On a light bag-carrying robot the tall front panel has to be held at its lean, and this piece does that on the left, where the power switch also sits. It backs the raised front end of a 5 mm side wall, 31 mm long and 81 high with top corners of 9 mm radius. From that end's lower front corner, y rearward and z up, the panel's ear arrives centred at (8.8, 30.2); it is 5 thick, 36 long and 4.5 deep, and leans back 6 degrees. The switch body, 8.2 wide in y, 13.2 high and 10.5 deep, comes through from outside at (15.5, 68). When someone lifts the loaded robot by the panel, 14 N passes through here. The yearly need is one.

The job is to fix an angle and spread a small force over glue, so I cut this piece by knife from 5 mm rigid foam board, to the same outline as the wall end behind it. That gives the largest glued face and a flush edge. The board must not go under a laser: PVC foam gives off hydrogen chloride there, and polystyrene foam melts back and can catch fire.

A slot of 5.5 × 36.5 mm, turned 6 degrees, takes the ear. The slot sets the lean, so the panel needs no jig while the glue sets. The 5 mm depth takes the whole 4.5 mm ear and lets the panel's edge butt against the cheek, which adds glued area. In the ear the lift is 14/(5 × 36) = 0.08 MPa in shear. The glued joint still deserves a pull test.

The switch opening is 8.5 × 13.5 mm, upright. It lies 13 mm above the slot, so the two cuts don't weaken each other, and at its lower end the slot keeps 4 mm of board to the front edge.

The model, in build123d:

```python
"""Left cheek. x runs rearward, y up and z outward to the side wall; the lower front corner is at x = -78, y = 0."""

import math
from build123d import *

CORNER = (Align.MIN, Align.MIN)
FOAM = 5
PLATE_T = 3  # acrylic
WALL_T = 2  # acrylic
PLAY = 0.5  # of a tab in its slot: the cut's scatter and the sheet's
WHEEL_D = 65
GEARBOX_W = 22.5
AXLE_Z = WHEEL_D / 2
ROOM_H = 40
BOX_Z = AXLE_Z + GEARBOX_W / 2
DECK_Z = BOX_Z + PLATE_T
LID_Z = DECK_Z + ROOM_H
CRADLE_Z = LID_Z + WALL_T
CRADLE_FRONT = -78
CHEEK_W, CHEEK_H, CHEEK_R = 31, 81, 9
SWITCH_Y, SWITCH_UP = CRADLE_FRONT + CHEEK_W / 2, 68
PANEL_Y, PANEL_Z, LEAN = -81, 78, 6
EAR_V = 42
EAR_H = 36
SWITCH_CUT = (13.5, 8.5)
SIN, COS = math.sin(math.radians(LEAN)), math.cos(math.radians(LEAN))
PANEL = Plane((0, PANEL_Y, PANEL_Z), x_dir=(1, 0, 0), z_dir=(0, -COS, SIN))


def at(place, *point):
    """A point of a placed piece, in the robot's frame."""
    return (place * Location(point)).position


def cheek_outline(switch):
    with BuildSketch() as cheek:
        with Locations((CRADLE_FRONT, 0)):
            Rectangle(CHEEK_W, CHEEK_H, align=CORNER)
        fillet(cheek.vertices().group_by(Axis.Y)[-1], CHEEK_R)
        if switch:
            with Locations((SWITCH_Y, SWITCH_UP)):
                Rectangle(*SWITCH_CUT, rotation=90, mode=Mode.SUBTRACT)  # KCD11 cut-out; the board is too thick for its wedges, so its rim is glued
    return cheek.sketch


switch = True

outline, ear = cheek_outline(switch), at(PANEL.location, 0, EAR_V, -1.5 * FOAM)
with BuildPart() as doubler:
    with BuildSketch():
        add(outline)
        with Locations((ear.Y, ear.Z - CRADLE_Z)):  # sets the panel's lean
            Rectangle(FOAM + PLAY, EAR_H + PLAY, rotation=-LEAN, mode=Mode.SUBTRACT)
    extrude(amount=FOAM)

result = doubler.part
```
